- Running track for a rotary lip seal in a fluid-filled knee brake; 3,000 a year.
- Datum: the shoulder of the brake's mild-steel pole, measured outward along the axis.
- Pole: a 40.04 mm land starts at the shoulder and tapers to 39.66 mm between 2.3 and 2.9 mm.
- Seal: spring-loaded PTFE for a 42 mm shaft. Its free lip is 41.8 mm across and touches between 0.65 and 1.35 mm from the datum. It is pushed on from the outer end.
- Bearing: its inner ring begins 3.1 mm from the datum and must not be touched.
- Motion: swings through 120° at up to 600°/s.
- Environment: oil with 45% iron powder by volume.

Iron powder under the lip would soon groove a mild-steel pole, so the track is a separate ring of 100Cr6. It is turned, hardened to 60 HRC and plunge-ground.

The bore is 40 mm. On the 40.04 mm land it presses tight and needs no other fixing. With a 42 mm outside the wall is 1 mm.

The ring is 2.9 mm long, which leaves 0.2 mm to the bearing. The full diameter runs for 1.7 mm from the shoulder and so covers the whole lip contact, which ends at 1.35 mm. The last 1.2 mm falls away at 20° to about 41.1 mm. That is smaller than the free lip's 41.8 mm, so the seal slides on without catching an edge.

The part in CadQuery (millimetres):

```python
"""Seal race."""

import math
import cadquery as cq

SEAL_IN = 42
RACE_BORE, RACE_L, RACE_LEAD, RACE_LEAD_ANGLE = 40, 2.9, 1.2, 20

# Hardened and plunge-ground, for the lip runs in iron powder
race = (
    cq.Workplane("XZ")
    .polyline([
        (RACE_BORE / 2, 0),
        (SEAL_IN / 2, 0),
        (SEAL_IN / 2, RACE_L - RACE_LEAD),
        (SEAL_IN / 2 - RACE_LEAD * math.tan(math.radians(RACE_LEAD_ANGLE)), RACE_L),
        (RACE_BORE / 2, RACE_L),
    ])
    .close()
    .revolve(360, (0, 0, 0), (0, 1, 0))
)

result = race
```
